We need 100,000 bonnets a year for a 1:14 toy buggy. Measure everything from mid-wheelbase on the ground, in mm, with x forward, y left and z up.

The bonnet closes the front of a plastic roll cage. It is screwed to four posts with level tops, 3.6 across, at x 34, y ±27.5, z 111.1 and at x 71, y ±17.5, z 112.9. They are piloted for 1.7 mm screws with 3.2 mm heads. The cage's 3.6 mm bars run below it on each side through (28, 36.6, 107.6), (49, 31, 109.4) and (77.5, 20, 108.2).

Behind it the dashboard ends at x 28.8; ahead of it the bumper starts at x 85. Children will press on it with a thumb and drive it under furniture. Its edges show, and should look like sheet bodywork.

Thumb pressure on a panel about 50 mm long calls for shape more than thickness. I press it from 0.5 mm aluminium 5052-H32, which also gives the thin edge, and crown it in both directions. The top reaches z 117.8 at x 56, about 5 mm above the edges there, and the sides turn down toward the bars.

The outline follows the cage: 74 mm wide at the back, 45 at the front, from x 29.7 to 81. That leaves 0.9 mm to the dashboard and 4 mm to the bumper.

The trim is cut upright through the sloping sides, which by itself would leave their lower corner bare and sharp, about 35° near x 56, where children's fingers reach. After trimming, I therefore have the bonnets tumbled with abrasive chips until every edge, that sharp corner included, is free of burrs and rounded to a 0.2 mm radius. This takes about 0.5 mm off the corner's tip and leaves the outline its size. A note on the drawing calls for it; the model shows the edges square.

The posts are level but the skin slopes over them. Each screw therefore gets a flat seat, 3.8 mm across and roughly 1 mm deep, with a cone around it so the sheet stretches gradually. The 2.0 mm holes leave play round the 1.7 mm screws.

The part in CadQuery (millimetres):

```python
"""Bonnet."""

import math
import cadquery as cq

SMALL_CLEAR = 2.0
X = cq.Vector(1, 0, 0)
BOTH = (1, -1)
SHEET = 0.5
BONNET_SCREWS = [(34, 27.5, 111.6), (71, 17.5, 113.4)]


def outline(points, z):
    """A closed outline at height z through corners (x, y, radius)."""
    path = cq.Workplane("XY", origin=(0, 0, z))
    for i, (x, y, radius) in enumerate(points):
        place = cq.Vector(x, y)
        into = (place - cq.Vector(*points[i - 1][:2])).normalized()
        onward = (cq.Vector(*points(i + 1) if callable(points) else points[(i + 1) % len(points)][:2]) - place).normalized()
        half = into.getAngle(onward) / 2
        reach = radius * math.tan(half)
        start, end = place - into * reach, place + onward * reach
        middle = place + (onward - into).normalized() * (radius / math.cos(half) - radius)
        path = path.lineTo(start.x, start.y) if i else path.moveTo(start.x, start.y)
        path = path.threePointArc((middle.x, middle.y), (end.x, end.y))
    return path.close()


def both_sides(points):
    """A symmetric outline from its half at positive y."""
    return [*points, *((p[0], -p[1], *p[2:]) for p in points[::-1] if p[1])]


BONNET_ROWS = [(26, 39.4, 108.4, 111.6), (40, 36.8, 109.8, 115), (56, 32.8, 110.4, 117.8), (71, 27.4, 110, 115), (85, 22.8, 109, 111.4)]
BONNET_TRIM = both_sides([(32, 12, 30), (29.5, 37.2, 2), (50, 33.6, 20), (81, 22.6, 3)])


def crown(rows, inset):
    """All that lies under a crowned skin, or inset under it."""
    sections, shares = [], [k / 16 for k in range(17)]
    for x, half, edge, middle in rows:
        skin = cq.Edge.makeBezier([
            cq.Vector(x, half * across, edge + (middle - edge) * rise)
            for across, rise in ((-1, 0), (-0.92, 1.1), (-0.65, 1.05), (0.65, 1.05), (0.92, 1.1), (1, 0))
        ])
        top = [
            skin.positionAt(u, mode="parameter") + skin.tangentAt(u, mode="parameter").cross(X) * inset
            for u in shares
        ]
        foot = [
            top[-1],
            cq.Vector(x, top[-1].y, edge - 12 - inset),
            cq.Vector(x, top[0].y, edge - 12 - inset),
            top[0],
        ]
        upper = cq.Edge.makeSpline(top, parameters=shares) if inset else skin
        sections.append(cq.Wire.assembleEdges([upper, *(cq.Edge.makeLine(a, b) for a, b in zip(foot, foot[1:]))]))
    return cq.Workplane(obj=cq.Solid.makeLoft(sections))


def pairs(seats):
    return [(x, side * y, z) for x, y, z in seats for side in BOTH]


def panel_form(inset=0.0):
    """All that lies under the panel's outer skin, or with inset under its inner one; a flat seat is pressed in under each screw head on a slope."""
    flat = 1.9 + inset / 3
    form = crown(BONNET_ROWS, inset)
    press = (
        cq.Workplane("XZ")
        .polyline([(0, -inset), (flat, -inset), (flat + 4, 3 - inset), (0, 3 - inset)])
        .close()
        .revolve(360, (0, 0), (0, 1))
    )
    for seat in pairs(BONNET_SCREWS):
        form = form.cut(press.translate(seat))
    return form


# cut upright; every edge is then tumbled to a 0.2 mm radius, by a note on the drawing
trim = outline(BONNET_TRIM, 105).extrude(20)

holes = (
    cq.Workplane("XY", origin=(0, 0, 105))
    .pushPoints([seat[:2] for seat in pairs(BONNET_SCREWS)])
    .circle(SMALL_CLEAR / 2)
    .extrude(20)
)

outer, inner = panel_form(), panel_form(SHEET)
result = outer.intersect(trim).cut(inner).cut(holes)
```
